Inside the thigh cuff of a powered brace, a metal band spreads the drive's push of up to about 480 N. The wearer must not feel its edges or screws. Design the cushion over it.

Measure degrees from the cuff's outer side and mm up from the knee. The outer face of the cuff's 2 mm shell is a cone, radius 80 at the knee and opening upward at 7 degrees a side. The band lies against the shell's inside.
- The band is symmetrical. Its middle reaches up to 16.5 degrees each way, from 66 to 177. Its arms narrow to 115 to 137 at 55 degrees.
- Six screw heads lie in its middle. Technicians must reach them without cutting anything. The tips of four more screws stand 1 mm out of its arms, at 38 and 50 degrees each way, height 126.
- Two hook tapes, 25 × 20 and 1 mm thick, lie on the arms at 24 degrees each way, height 126. Foam 4 mm thick surrounds the 3 mm band.
- Beyond 38 degrees forward, the prongs of a sliding tongue pass above and below. The gap between them is 99 to 153 at their tips, and narrows to 107 to 145 at 61 degrees, where it ends.

Sweat and washing are daily matters. Yearly need: 120.

The cushion has to cover every edge of the band, yet come away for the screws. I make it a separate piece of 3 mm foam that lies over band and surrounding liner. Its back is looped cloth, counted in the 3 mm, since hooks don't hold on bare foam. The hook tapes grip that, and sewing along one side lets it lift like a flap. The screw tips in the arms end level with the liner, so the full 3 mm lies over them. That isn't enough under load: the foam gives and the tips don't, so the wearer can feel four hard points. Those four screws must be 1 mm shorter; they then end flush with the band and still fill its 3 mm of thread.

The outline follows the band with a margin: 6 mm at top and bottom, 4 mm above and below the end of each arm, and 3 degrees, about 5 mm, past the arms' ends. No metal edge then lies bare if the pad is put back slightly off.

Middle and arms meet in corners of 12 mm radius, which don't tear as a sharp notch would. The arms still stay about 5 mm inside the gap between the tongue's prongs, at their sides and at their ends, so they don't catch.

It is cut flat from sheet, about 180 mm from arm end to arm end, and bends to the cone by itself. The program's sketch `flat` is no cutting pattern: it is laid out on the shell's outer face, and a pad cut to it would be 193 mm long and could run into the tongue. Round corners keep it from curling in the wash.

The model, in FreeCAD:

```python
"""Plate pad. Keeps the backing plate off the thigh. It is sewn along one side, and lifts for the screws that take the cuff off."""

import math
import FreeCAD as App
import Part
from FreeCAD import Vector

THIGH_CONE = (80, 7)
SHELL_T = 2
LINER_T = 4
BACKING_PAD = [(20, 60, 8), (22, 100, 12), (58, 111, 10), (58, 141, 10), (22, 152, 12), (18, 183, 8)]
PLATE_PAD_T = 3


def polar(radius, angle):
    return (radius * math.cos(math.radians(angle)), radius * math.sin(math.radians(angle)))


def mirrored(side):
    return [*side, *[(-p[0], *p[1:]) for p in reversed(side)]]


def outline(points):
    """A face through points; the third number rounds that corner."""
    corners = [Vector(x, y, 0) for x, y, radius in points]
    arcs = []
    for i, corner in enumerate(corners):
        radius = points[i][2]
        back = (corners[i - 1] - corner).normalize()
        ahead = (corners[(i + 1) % len(corners)] - corner).normalize()
        half = back.getAngle(ahead) / 2
        reach = radius / math.tan(half)
        middle = (back + ahead).normalize() * (radius / math.sin(half) - radius)
        arcs.append((corner + back * reach, corner + middle, corner + ahead * reach))
    edges = []
    for i, arc in enumerate(arcs):
        edges.append(Part.Arc(*arc).toShape())
        edges.append(Part.LineSegment(arc[2], arcs[(i + 1) % len(arcs)][0]).toShape())
    return Part.Face(Part.Wire(edges))


def positions(edge, steps):
    first, last = edge.FirstParameter, edge.LastParameter
    return [edge.valueAt(first + (last - first) * k) for k in steps]


def unrolled(cone, turn, run):
    """A place on the shell's outer face in the flat pattern, whose origin is the cone's tip."""
    sine = math.sin(math.radians(cone[1]))
    return polar(run + cone[0] / sine, 90 - turn * sine)


def rolled(cone, x, y):
    sine = math.sin(math.radians(cone[1]))
    return math.degrees(math.atan2(x, y)) / sine, math.hypot(x, y) - cone[0] / sine


def on_cone(cone, turn, run, lift=0):
    """A place on the cuff, lift above the shell."""
    around = App.Placement(Vector(0, 0, 0), App.Rotation(Vector(0, 0, 1), turn))
    slope = App.Placement(Vector(cone[0], 0, 0), App.Rotation(Vector(0, 1, 0), cone[1]))
    return (around * slope).multVec(Vector(lift, 0, run))


def pattern(cone, corners):
    return outline([(*unrolled(cone, turn, run), radius) for turn, run, radius in corners])


def cone_band(cone, low, thickness, runs, turn=0):
    """The section of a layer of the cuff, at that angle."""
    corners = [on_cone(cone, turn, run, lift) for run, lift in ((runs[0], low), (runs[0], low + thickness), (runs[1], low + thickness), (runs[1], low))]
    return Part.Face(Part.makePolygon(corners + corners[:1]))


def wrap(cone, low, thickness, flat):
    """A layer of the cuff: a revolved band, trimmed square to its faces along the flat pattern."""
    turns, runs = zip(*[rolled(cone, p.x, p.y) for edge in flat.Edges for p in positions(edge, [k / 8 for k in range(9)])])
    section = cone_band(cone, low, thickness, (min(runs) - 5, max(runs) + 5), min(turns) - 3)
    band = section.revolve(Vector(0, 0, 0), Vector(0, 0, 1), max(turns) - min(turns) + 6)
    sides = []
    for edge in flat.Edges:
        count = 5 + int(edge.Length / 8)
        steps = [k / count for k in range(count + 1)]
        places = [rolled(cone, p.x, p.y) for p in positions(edge, steps)]
        rails = []
        for lift in (low - 1, low + thickness + 1):
            curve = Part.BSplineCurve()
            curve.interpolate(Points=[on_cone(cone, *p, lift) for p in places], Parameters=steps)
            rails.append(curve.toShape())
        sides.append(Part.makeRuledSurface(*rails))
    knife = Part.Compound(sides)
    knife.sewShape()
    pieces, _ = band.generalFuse([knife])
    inside = flat.CenterOfMass
    seed = on_cone(cone, *rolled(cone, inside.x, inside.y), low + thickness / 2)
    return next(s for s in pieces.Solids if s.isInside(seed, 1e-6, False))


LINER_LOW = -SHELL_T - LINER_T
PLATE_PAD_LOW = LINER_LOW - PLATE_PAD_T
flat = pattern(THIGH_CONE, mirrored(BACKING_PAD))

result = wrap(THIGH_CONE, PLATE_PAD_LOW, PLATE_PAD_T, flat)
Part.show(result)
```
